At the middle of the gripper's knuckle, one piece must turn the finger pack, drive the thumb and carry the latch. Datum: shaft axis, x forward, z up, in mm.

It sits tight on a 3.9 shaft, in a 9 mm space between two fingers, bonded to both with 0.15 glue lines. Three 2 mm steel pins sit tight in it:

- (1.4, 5.0): a link 1 thick, on the mid-plane, comes from behind with up to 54 N.
- (5.7, −3.2): a second link 1 thick, on the mid-plane, leads down to the thumb, with up to 38 N.
- (−6.2, −2.0): together with the second pin, this holds two toothed plates, one on each side, which together take up to 87 N on teeth about 8 below the shaft.

The toothed plates are 1.5 thick and lie next to the fingers, also with a 0.15 glue line. They leave a clear radius of 5.7 round the shaft, and have eyes of radius 1.9 round their pins. The whole turns 51°. We build ten a year.

Three pins, two crossing links and two side plates in 9 mm of width call for slots and steps on several levels. Printing in PA12 makes them in one go; the four bores are then reamed in one jig, so their centres agree.

The hub is 8.7 mm wide, which leaves the two glue lines, and 11 mm across, so it passes through the toothed plates with 0.2 mm to spare. The lobes that carry those plates are only 5.4 mm wide, so each plate sits flush with the hub's end. The hub is cut away round their eyes.

Each link runs in a 1.4 mm slot, one above and one below a central web. That leaves 3.65 mm of seat on each side of the upper pin: 54 N on 14.6 mm² is under 4 MPa. The lower pins have 2 mm a side, where the latch puts an estimated 12 MPa, still to be tested. The bores are 0.05 mm under shaft and pins, for a press fit.

The model, in CadQuery:

```python
"""Crank. Here the shaft axis is z, with the mid-plane at z = 0; x points forward, and y is up, the z of the brief."""

from math import cos, radians, sin
import cadquery as cq

LEAD_IN = 0.3
PRINT_PLAY = 0.2  # a side, between printed faces that slide or are bonded
PRESS = 0.05  # on the diameter of what is pressed into nylon
FINGER_PITCH = 13
FINGER_T = 4
FINGER_GAP = FINGER_PITCH - FINGER_T
GLUE_LINE = 0.15  # the pack is bonded in a comb that sets the pitch, and these lines take up the scatter of the prints
SPACER_L = FINGER_GAP - 2 * GLUE_LINE
HUB_R = 8
CRANK_R = 5.5
CRANK_LOBE_R = 2.5
SHAFT_D = 3.9
DOWEL_D = 2
PIN_SEAT = DOWEL_D - PRESS
PULL_CRANK = 5.2
PULL_ANGLE = 74
COUPLING_CRANK, COUPLING_ANGLE = 6.5, -29
LINK_T = 1
PULL_EYE_R = 2
LINK_SLOT = LINK_T + 2 * PRINT_PLAY
CRANK_WEB = [(-HUB_R, -1.8), (2, -1.8), (3.5, -0.4), (HUB_R, -0.4), (HUB_R, 2.2), (0, 2.8), (-HUB_R, -0.4)]
RATCHET_T = 1.5
RATCHET_PIN_ANGLE = 198
LATCH_EYE_R = 1.9
RATCHET_SEAT = SPACER_L / 2 - RATCHET_T - GLUE_LINE


def polar(r, angle, centre=(0, 0)):
    return (centre[0] + r * cos(radians(angle)), centre[1] + r * sin(radians(angle)))


PULL_PIN, COUPLING_PIN = polar(PULL_CRANK, PULL_ANGLE), polar(COUPLING_CRANK, COUPLING_ANGLE)
RATCHET_PIN = polar(COUPLING_CRANK, RATCHET_PIN_ANGLE)


def lobe(length, r, angle, half_t):
    """A lobe from the shaft axis to a pin, with round ends about both."""
    return (
        cq.Workplane("XY")
        .pushPoints([polar(length / 2, angle)])
        .slot2D(length + 2 * r, 2 * r, angle)
        .extrude(half_t, both=True)
    )


def bore(d, length):
    """A bore along z, centred on the origin, with a lead-in at each mouth."""
    r, h = d / 2, length / 2
    return (
        cq.Workplane("XZ")
        .polyline([(0, -h), (r + LEAD_IN, -h), (r, LEAD_IN - h), (r, h - LEAD_IN), (r + LEAD_IN, h), (0, h)])
        .close()
        .revolve(360, (0, 0, 0), (0, 1, 0))
    )


crank = (
    cq.Workplane("XY")
    .circle(CRANK_R)
    .extrude(SPACER_L / 2, both=True)
    .union(lobe(PULL_CRANK, CRANK_LOBE_R, PULL_ANGLE, SPACER_L / 2))
)
eyes = (
    cq.Workplane("XY")
    .pushPoints([COUPLING_PIN, RATCHET_PIN])
    .circle(LATCH_EYE_R + PRINT_PLAY)
    .extrude(SPACER_L / 2, both=True)
)
crank = crank.cut(eyes)

# the ratchets sit on the faces of these two lobes
for angle, r in ((COUPLING_ANGLE, CRANK_LOBE_R), (RATCHET_PIN_ANGLE, PULL_EYE_R)):
    crank = crank.union(lobe(COUPLING_CRANK, r, angle, RATCHET_SEAT))

# a slot for each link, above and below the web
link_slots = (
    cq.Workplane("XY")
    .circle(2 * HUB_R)
    .polyline(CRANK_WEB)
    .close()
    .extrude(LINK_SLOT / 2, both=True)
)
crank = crank.cut(link_slots)

crank = crank.cut(bore(SHAFT_D - PRESS, SPACER_L))
crank = crank.cut(bore(PIN_SEAT, SPACER_L).translate((*PULL_PIN, 0)))
for pin in (COUPLING_PIN, RATCHET_PIN):
    crank = crank.cut(bore(PIN_SEAT, 2 * RATCHET_SEAT).translate((*pin, 0)))

result = crank
```
